The rotor core of a ten-pole motor is a 58 mm stack of these sheets on a shaft. It carries two rows of ten glued arc magnets with an inner radius of 19, and neighbouring magnets in a row stand 1.4 apart. To smooth the torque, one row must sit 3° round from the other. I would like a single sheet shape for both rows.

The shaft is 24.06 across where the core sits. A groove along its top, 3 wide and 0.85 deep, sets the angle. Peak torque is 10 N m. The magnets' flux stands still in this iron, so loss is small. The magnets run 0.6 mm from the stator once they are banded, so their seat must run true to the bore. Yearly need: 580,000 sheets.

With steady flux there is no case for thin, costly sheet: M400-50A, 0.5 thick, does. Bore and rim are cut in one stroke of a compound die, so the magnets' seat runs true to the shaft.

The sheet is a ring of 38 outside and 24 inside, a press fit of 0.06 on the shaft. A tab 2.94 wide and 0.7 high enters the groove and sets the angle. Over 58 mm the tabs alone would carry the peak torque at about 41 MPa, on the 0.36 mm of flank between their rounded corners and the bore.

Ten small ribs on the rim, 1.2 wide and 0.8 high, place the magnets while the glue sets, with 0.1 of play on each side. They are turned 1.5° from the symmetrical position about the tab. Sheets are bonded into two packs, and one pack goes on turned over. Its ribs then lean 1.5° the other way, which gives the 3° between the rows from one die.

The part in CadQuery (millimetres):

```python
"""Rotor lamination."""

import cadquery as cq

POLES = 10
SKEW = 3
CORE_D = 38
CORE_BORE = 24
LAMINATION_T = 0.5  # the rotor's flux is steady
SPACER_W, SPACER_H = 1.2, 0.8  # ribs that place the magnets
TAB_PLAY, TAB_DEPTH = 0.06, 0.7  # the tab that sets the sheet's angle in the shaft's groove
CLOCK_W = 3


def keyed_bore(d):
    """A bore with a tab at the top, which runs in the shaft's groove."""
    tab = (
        cq.Workplane("XY")
        .box(CLOCK_W - TAB_PLAY, CLOCK_W, LAMINATION_T, centered=(True, False, False))
        .edges("|Z")
        .fillet(0.25)
        .translate((0, d / 2 - TAB_DEPTH, 0))
    )
    return cq.Workplane("XY").circle(d / 2).extrude(LAMINATION_T).cut(tab)


spacer = (
    cq.Workplane("XY")
    .box(2 * SPACER_H, SPACER_W, LAMINATION_T, centered=(True, True, False))
    .edges("|Z")
    .fillet(0.3)
)
spacers = (
    cq.Workplane("XY")
    .polarArray(CORE_D / 2, 90 + SKEW / 2 + 180 / POLES, 360, POLES)
    .eachpoint(lambda loc: spacer.val().moved(loc))
)

sheet = (
    cq.Workplane("XY")
    .circle(CORE_D / 2)
    .extrude(LAMINATION_T)
    .union(spacers)
    .cut(keyed_bore(CORE_BORE))
)

result = sheet
```
